Eight posts carry the shelves of a pod rack below its top frame. Heights are from the post's foot, x and y from its axis.

- Foot: stands on a 40 mm wide tube. Two M6 screws at x ±9.5, y 0 come up 20 mm into the post.
- Top, at 1135 mm: a flat bar, held by two M6 screws in the same places, 11.5 mm deep.
- A rung, 40 mm wide and 55 mm high, butts against the -y face with its middle at 710 mm. It has M6 ports 20.5 mm above and below its middle, reached only through the post.
- Screw heads are 10 mm across and must be hidden; push-in caps for 11 mm holes are at hand.
- Load: up to 400 N pull, and in an earthquake 191 N sideways at the top, which may be free to lean.
- Cleanroom, wiped with alcohol and water.
- 1600 a year.

At 1600 a year the posts use 1.8 km of profile, enough to pay for an extrusion die. The die forms the screw ports, so each post only needs sawing, drilling, tapping and anodising.

The section is 40 mm square with 3 mm walls, in 6063-T6. Two 11 mm bosses, each joined to its wall by a 6 mm web, have 5 mm bores. That is the core size for M6, so the tap needs no drilling first. The threads are 24 mm deep, because the foot screws reach in 20 mm.

The rung's screws enter from the far side through 11 mm holes and clamp the last 3 mm wall through 6.6 mm holes. These holes pass between the ports and trim the bosses by 1.5 mm, well away from any thread.

If the top leans freely, the foot takes 191 N x 1135 mm = 217 N·m. On 5200 mm³ that is 42 MPa, against about 170 for the alloy.

CAD program (OpenSCAD, mm):

```openscad
/* Post. */

$fn = 96;

FRAME_T = 40;       // width of the post, both ways
EDGE_R = 1;         // radius of its outer corners
CLEAR = 6.6;        // M6 clearance
CBORE_D = 11;
PORT_D = 5;         // extruded screw ports, tapped M6
PORT_BOSS = 11;
PORT_TAP = 24;
TAP_D = 6;
VOID_R = 1.5;
POST_L = 1135;
WALL = 3;
POST_PORT = 9.5;
RUNG_UP = 710;
RUNG_PORT = 20.5;
eps = 0.01;

// The hollow around the screw ports and the webs that carry them.
module void_section(length, port) {
    offset(r = VOID_R) offset(delta = -VOID_R)
        difference() {
            square([length - 2 * WALL, FRAME_T - 2 * WALL], center = true);
            for (side = [-1, 1]) {
                translate([side * port, 0])
                    circle(d = PORT_BOSS);
                translate([side * length / 2, 0])
                    square([length - 2 * port, 2 * WALL], center = true);
            }
        }
}

// A smooth hollow section with a screw port at two opposite walls.
module ported_section(length, port) {
    difference() {
        offset(r = EDGE_R)
            square([length - 2 * EDGE_R, FRAME_T - 2 * EDGE_R], center = true);
        void_section(length, port);
        for (x = [-port, port])
            translate([x, 0])
                circle(d = PORT_D);
    }
}

// A screw hole through the post along y, its head sunk from the +y face to the far wall.
module rung_hole() {
    rotate([90, 0, 0]) {
        cylinder(d = CLEAR, h = FRAME_T + 2 * eps, center = true);
        // ends in the hollow, just short of the far wall
        translate([0, 0, -FRAME_T / 2 - eps])
            cylinder(d = CBORE_D, h = FRAME_T - WALL);
    }
}

difference() {
    linear_extrude(POST_L)
        ported_section(FRAME_T, POST_PORT);

    // tapped ends of the screw ports
    for (x = [-POST_PORT, POST_PORT], z = [-eps, POST_L - PORT_TAP])
        translate([x, 0, z])
            cylinder(d = TAP_D, h = PORT_TAP + eps);

    for (z = [-RUNG_PORT, RUNG_PORT])
        translate([0, 0, RUNG_UP + z])
            rung_hole();
}
```
